Last shaft in a lathe's feed box: two sliding gears on it pass the drive to leadscrew or feed rod. Zero is the outer face of its one bearing, a 6004 (20 x 42 x 12 mm) already pressed into the wall.

- The gears have involute spline bores of module 1, 23 teeth, 25°, with a profile shift of -0.05 mm: 22 mm across the tooth tips, 25.2 mm across the gaps' floors, and gaps 1.52 mm wide at the pitch circle. Their hubs range from 59 to 193 mm and from 260 to 344 mm.
- The far end is carried by the leadscrew's coupling, which floats 2 mm endwise. At its nearest, a 26 mm recess in it ends at 344.2 mm, and a 15 mm bore continues to 372.2 mm. The second gear drives the coupling by dogs; when the feed rod is in use, the coupling stands still.
- The shaft goes in from the coupling's end, through both gears.

Torque reaches 60 N m before a shear pin breaks. The worst bending is then 1.5 kN at 186 mm. Oil splash; 120 a year.

With supports at 6 mm and about 358 mm, 1.5 kN at 186 mm bends the shaft with some 130 N m. On the spline's 20.4 mm root that is about 160 MPa, and only when the shear pin is about to break. The 60 N m adds 36 MPa of shear. Steel C45 is enough; the shaft is turned and splined, and its bearing seat is ground.

The spline runs without a break from 12 to 344 mm. Both gears slide on it, and the shaft can be pushed through them from the coupling's end. Its near end is the shoulder that meets the bearing, whose seat is 0.015 mm oversize and holds the shaft endwise.

Beyond the spline a 14.95 mm journal, 25 mm long, runs in the coupling's bore. It carries no torque, since the dogs bypass it, so it can be thinner than the rest. The shaft ends at 369 mm. Even with the coupling at its nearest, 3.2 mm stays free behind the journal and 0.2 mm at the spline's end.

CAD program (build123d, mm):

```python
"""Feed output shaft, along Z. The bearing's outer face, the brief's zero, lies at z = 226."""

from math import acos, cos, degrees, dist, hypot, pi, radians, sin, tan
from build123d import *

SMALL_SPLINE = (1, 23)
SPLINE_ANGLE, SPLINE_SHIFT, SPLINE_PLAY = 25, -0.05, 0.1
RUN = 0.05
SEAT = 0.015
ADD = Mode.ADD
CUT = Mode.SUBTRACT
WAYS = {"X": (1, 0, 0), "Y": (0, 1, 0), "Z": (0, 0, 1)}


def plane_at(axis, at):
    return {"X": Plane.YZ.offset(at), "Y": Plane.XZ.offset(-at), "Z": Plane.XY.offset(at)}[axis]


def polar(radius, angle, centre=(0, 0)):
    return centre[0] + radius * cos(radians(angle)), centre[1] + radius * sin(radians(angle))


def outline(points):
    if sum(a[0] * b[1] - a[1] * b[0] for a, b in zip(points, [*points[1:], points[0]])) < 0:
        points = points[::-1]
    with BuildSketch(mode=Mode.PRIVATE) as sketch:
        Polygon(*[p[:2] for p in points], align=None)
        for radius in sorted({p[2] for p in points if len(p) > 2 and p[2]}):
            fillet([v for v in sketch.vertices() if any(p[2:] == (radius,) and dist(p[:2], (v.X, v.Y)) < 1e-4 for p in points)], radius)
    return sketch.sketch


def pad(sketch, axis, a, b, mode=ADD):
    extrude(plane_at(axis, min(a, b)) * sketch, abs(b - a), dir=WAYS[axis], mode=mode)


def turned(profile, mode=ADD, at=Location()):
    """A profile of (radius, z), revolved about Z."""
    revolve(at * (Plane.XZ * outline(profile)), Axis.Z.located(at), mode=mode)


def stepped(start, *steps, bore=0, edge=0.5, mode=ADD, at=Location()):
    """A round piece along Z; each step is (diameter, z of its end), and both ends are chamfered."""
    points, z = [], start
    for d, end in steps:
        points += [(d / 2, z), (d / 2, end)]
        z = end
    if edge:
        first, last = points[0][0], points[-1][0]
        points = [(first - edge, start), (first, start + edge), *points[1:-1], (last, z - edge), (last - edge, z)]
    turned([(bore / 2, start), *points, (bore / 2, z)], mode, at)


def tooth_arcs(side, root, count, phase):
    """One tooth and the floor of the next gap, from the points (radius, angle) of one flank."""
    tooth = [*[(r, -a) for r, a in side], (side[-1][0], 0), *side[::-1], (root, pi / count), (side[0][0], 2 * pi / count - side[0][1])]
    points = [polar(r, phase + degrees(a)) for r, a in tooth]
    return [Edge.make_three_point_arc(*points[k:k + 3]) for k in range(0, len(points) - 1, 2)]


def toothed(side, root, count, phase=0):
    return Face(Wire([arc for k in range(count) for arc in tooth_arcs(side, root, count, phase + 360 * k / count)]))


def spline_outline(size, hub=False):
    """The section of a hobbed shaft, or of the broached hole that it slides in."""
    module, count = size
    pitch, angle, deep = module * count / 2, radians(SPLINE_ANGLE), (1.25 - SPLINE_SHIFT) * module
    base, half = pitch * cos(angle), (module * (pi / 2 + 2 * SPLINE_SHIFT * tan(angle)) - SPLINE_PLAY * (not hub)) / (2 * pitch)
    if hub:
        root, foot, tip = pitch - module / 2, pitch - module / 2, pitch + 1.1 * module
    else:
        root, foot, tip = pitch - deep, hypot(pitch - deep, deep / tan(angle)), pitch + (1 + SPLINE_SHIFT) * module
    side = [(r, half + tan(angle) - angle - tan(acos(base / r)) + acos(base / r)) for r in (foot, (foot + tip) / 2, tip)]
    return toothed(side, root, count)


def splines(size, z0, z1, mode=ADD):
    pad(spline_outline(size, mode == CUT), "Z", z0, z1, mode)


with BuildPart() as p:
    stepped(226, (20 + SEAT, 570), (15 - RUN, 595))
    splines(SMALL_SPLINE, 238, 570)

result = p.part
```
